In a wire straightener, each roller is moved across the wire on a plate of its own.

- Seven plates share a pocket 266.75 mm long, 146.05 mm across and 19 mm deep, closed above by caps over the outer 15.6 mm of each side. The wire runs above the pocket's centreline.
- With the roller touching the largest wire, its axis is 24.8 mm from that centreline. From there it must move at least 8 mm towards the wire and 3 mm away.
- Setting screws with flat 7.9 mm tips push on both ends, 9.5 mm above the pocket's floor. They reach at most 12.7 mm into the pocket; a screw at its shortest reaches 1 mm less.
- The roller is clamped on top by a 3/8-16 screw that reaches 13 mm down, at 34 kN.
- The wire pushes the roller with 2.7 kN across, 10.8 mm above the plate's top.
- The plates must slide freely after the caps are tightened, in oil and wire dust.
- 1,120 a year.

The screw tips bear on the same two spots at every setting, so I choose 42CrMo4 flat bar bought pre-hardened. It is milled and tapped as it comes, with no later hardening to warp it.

The length follows from the shortest screws. They reach 11.7 mm into a 146.05 mm pocket, so a plate 134.35 mm long can be pushed right to the far wall. The threaded hole is 22.3 mm off centre. With the roller on the largest wire, that leaves 8.3 mm inward and 3.4 mm outward.

A plate 133.35 mm long, with its hole 22 mm off centre, would do only for screws of full length. With the shortest, it would stop 1 mm short of the wall each way: 8.1 mm inward is enough, but 2.6 mm outward misses the 3 mm by 0.4 mm.

Width and thickness are ground, because neighbouring plates guide each other. At 38.05 mm wide, seven leave 0.4 mm in the pocket's length; at 18.95 mm thick, each has 0.05 mm under the caps. The 3/8-16 thread goes right through, which is simple to tap, and the screw uses 13 mm of it. The rest stays a plain bar, since there are 1,120 to make.

The model, in CadQuery:

```python
"""Roller plate. Origin: middle of the underside; it slides along y."""

import cadquery as cq

IN = 25.4
UNC_3_8 = (3 / 8 * IN, IN / 16)
PITCH = 1.5 * IN
PLAY = 0.05
POCKET_DEPTH = 19
PLATE_L, PLATE_W, PLATE_T = 134.35, PITCH - PLAY, POCKET_DEPTH - PLAY  # the shortest setting screws still push it to the far wall
AXLE_OFFSET = 22.3  # from the plate's middle

result = (
    cq.Workplane("XY")
    .box(PLATE_W, PLATE_L, PLATE_T, centered=(True, True, False))
    .faces(">Z")
    .workplane(origin=(0, 0, PLATE_T))
    .center(0, -AXLE_OFFSET)
    .hole(UNC_3_8[0])
)
```
